Four posts hold trim parts above a turntable. Each needs a foot.
- Datum: the post's axis on the table's top.
- Post: 80 × 80 mm slotted aluminium profile, 390 mm long, with four M8 threads in its end on a 40 mm square, 18 mm deep.
- Table: steel, 15 mm thick, with four M10 threads on a 102 mm square. Washers are 20 mm across.
- An operator may lean on one post with 300 N, 430 mm above the table.
- The post must stand square, and come off with its foot from above.
- Indoors, handled daily.
- 120 feet a year.

The post has threads only in its end, and the table's threads lie outside the post. A flat plate joins the two patterns: screwed to the post from below first, then to the table from above.

It is 124 mm square, which leaves 11 mm from each M10 screw's axis to the edge and carries the whole washer. The washers lie off the post's corners and clear them by over 5 mm.

At 12 mm thick it takes countersunk M8 heads flush in its underside and still has 7.5 mm beyond the cone. Leaning gives 300 × 430 = 129 N m. The two screws on one side then pull 1.27 kN together, 31 mm from the M8 screws that hold the post. There the countersinks leave 124 − 2 × 18 = 88 mm of the plate's width. That bends the plate to 1,270 × 31/(88 × 12²/6) = 19 MPa, and it yields at about 240 MPa, so thickness follows the screw heads, not strength.

Aluminium 6061-T6 plate is flat enough to set the post square. It is laser-cut with 8 mm corners, drilled and countersunk in a jig, and anodised against wear from handling.

The model, in CadQuery:

```python
"""Post foot."""

import cadquery as cq

CLEAR = {3: 3.4, 4: 4.5, 5: 5.5, 6: 6.6, 8: 9, 10: 11, 12: 13.5, 16: 17.5, 20: 22}
TABLE_T = 12
POST_CORES = 40
POST_FOOT = 124
POST_FOOT_SCREWS = 102

# Holes for ISO 10642 heads.
m = 8
r = 1.12 * m + 0.05

foot = (
    cq.Workplane("XY")
    .box(POST_FOOT, POST_FOOT, TABLE_T, centered=(True, True, False))
    .edges("|Z")
    .fillet(8)
    .faces(">Z")
    .workplane(origin=(0, 0, 0))
    .rarray(POST_FOOT_SCREWS, POST_FOOT_SCREWS, 2, 2)
    .hole(CLEAR[10])
    .faces("<Z")
    .workplane(origin=(0, 0, 0))
    .rarray(POST_CORES, POST_CORES, 2, 2)
    .cskHole(CLEAR[m], 2 * r, 90)
)

result = foot
```
